Each carbon brush of a small motor slides in a guide that also backs its spring and carries 5.4 A between two terminal screws. 60,000 a year.

Datum: the shaft's axis; distances run outward along the brush, heights from the insulating plate.
- Brush: 5 mm wide, 8 high, 9 long, on a 23 mm commutator. It wears by 4 mm. Its pigtail leaves from the top, 2 mm from its rear end.
- Spring: 4.6 mm round, behind the brush, 6.5 mm long when the brush is new.
- Plate: 2.9 mm screws at 20 mm, 12 mm to each side; 2 mm pegs at 17.5 mm, 6 mm to each side.
- A steel tube surrounds it, radius 29 mm.
- The brush must be held back while the commutator is pushed in.

Guide, spring stop and conductor can be one folded strip. Brass C260 conducts, folds well and does not rust; 0.4 mm is stiff enough once it is bent to a hat section. At this number it is stamped and folded.

The channel is 5.2 mm wide and 8.2 high, so the brush has 0.2 mm of play. It starts at 12.3 mm, 0.8 mm from the commutator. A tab folded down at the outer end, 27 mm from the axis, backs the spring.

A 2 mm slot in the top, open at the front and 9.7 mm long, lets the pigtail follow the brush as it wears. A pin through two 0.8 mm holes near the front holds the brush back during assembly. Two feet carry the holes for screws and pegs. Their outer corners are cut off, which keeps the feet almost 2 mm from the tube; the tab clears it by 1.5 mm.

CAD program (OpenSCAD, mm):

```openscad
// Brush guide. A hat section along x, from the motor's axis, with a tab for the spring.

$fn = 96;

BRUSH_SCREW_PITCH = [40, 24];
BRUSH = [5, 8, 9];  // round the commutator, along it, and long
BRUSH_PLAY = 0.2;
GUIDE_T = 0.4;
GUIDE_BEND = 0.4;
GUIDE_R = [12.3, 26.6];
GUIDE_FOOT_END = 24;
GUIDE_FOOT_W = 31;
GUIDE_FOOT_ROOT = 4.4;
GUIDE_SLOT = [2, 22];
GUIDE_TAB = [4, 7];
GUIDE_HOLE = 3.2;
GUIDE_PIN_D = 0.8;  // a pin through these holes holds the brush back until the armature is in
GUIDE_PIN_AT = [13.75, 6];
GUIDE_CORNER = 3;  // keeps the live feet clear of the motor tube
PEG_D = 2;
PEG_AT = [17.5, 6];
PEG_PLAY = 0.2;

GUIDE_HALF = (BRUSH[0] + BRUSH_PLAY) / 2;  // inside
GUIDE_H = BRUSH[1] + BRUSH_PLAY;

t = GUIDE_T;
r = GUIDE_BEND;
half = GUIDE_HALF;
top = GUIDE_H;
eps = 0.01;

// A sheet of thickness t, laid over the outline of its children.
module sheet() {
    difference() {
        offset(r = t) children();
        children();
    }
}

module hat() {
    intersection() {
        sheet()
            offset(r = r) offset(delta = -r)  // bends at the top
                offset(r = -(r + t)) offset(delta = r + t) {  // bends at the feet
                    translate([-half, -5]) square([2 * half, top + 5]);
                    translate([-GUIDE_FOOT_W, -5]) square([2 * GUIDE_FOOT_W, 5]);
                }
        translate([-GUIDE_FOOT_W / 2, -1]) square([GUIDE_FOOT_W, top + t + 2]);
    }
}

module tab() {
    end = GUIDE_R[1] + r;
    intersection() {
        sheet()
            offset(r = r) offset(delta = -r)
                square([end, top]);
        translate([GUIDE_R[1] - 1, top - GUIDE_TAB[1]]) square(GUIDE_TAB[1] + 1);
    }
}

// The feet are shorter than the channel, and their outer corners are cut off.
module foot_cuts() {
    for (side = [-1, 1]) {
        translate([GUIDE_FOOT_END, side * (GUIDE_FOOT_ROOT + GUIDE_FOOT_W / 2) - GUIDE_FOOT_W / 2])
            square([GUIDE_R[1], GUIDE_FOOT_W]);
        translate([GUIDE_FOOT_END, side * GUIDE_FOOT_W / 2])
            circle(GUIDE_CORNER, $fn = 4);
        translate([BRUSH_SCREW_PITCH[0] / 2, side * BRUSH_SCREW_PITCH[1] / 2])
            circle(d = GUIDE_HOLE);
        translate([PEG_AT[0], side * PEG_AT[1]])
            circle(d = PEG_D + PEG_PLAY);
    }
}

difference() {
    union() {
        translate([GUIDE_R[0], 0, 0])
            rotate([90, 0, 90])
                linear_extrude(GUIDE_R[1] - GUIDE_R[0]) hat();
        rotate([90, 0, 0])
            linear_extrude(GUIDE_TAB[0], center = true) tab();
    }

    translate([0, 0, -eps])
        linear_extrude(t + 2 * eps) foot_cuts();

    // slot for the pigtail
    translate([0, 0, top - eps])
        linear_extrude(t + 2 * eps)
            hull()
                for (x = [GUIDE_R[0] - GUIDE_SLOT[0], GUIDE_SLOT[1] - GUIDE_SLOT[0] / 2])
                    translate([x, 0]) circle(d = GUIDE_SLOT[0]);

    translate([GUIDE_PIN_AT[0], 0, GUIDE_PIN_AT[1]])
        rotate([90, 0, 0])
            cylinder(d = GUIDE_PIN_D, h = GUIDE_FOOT_W, center = true);
}
```
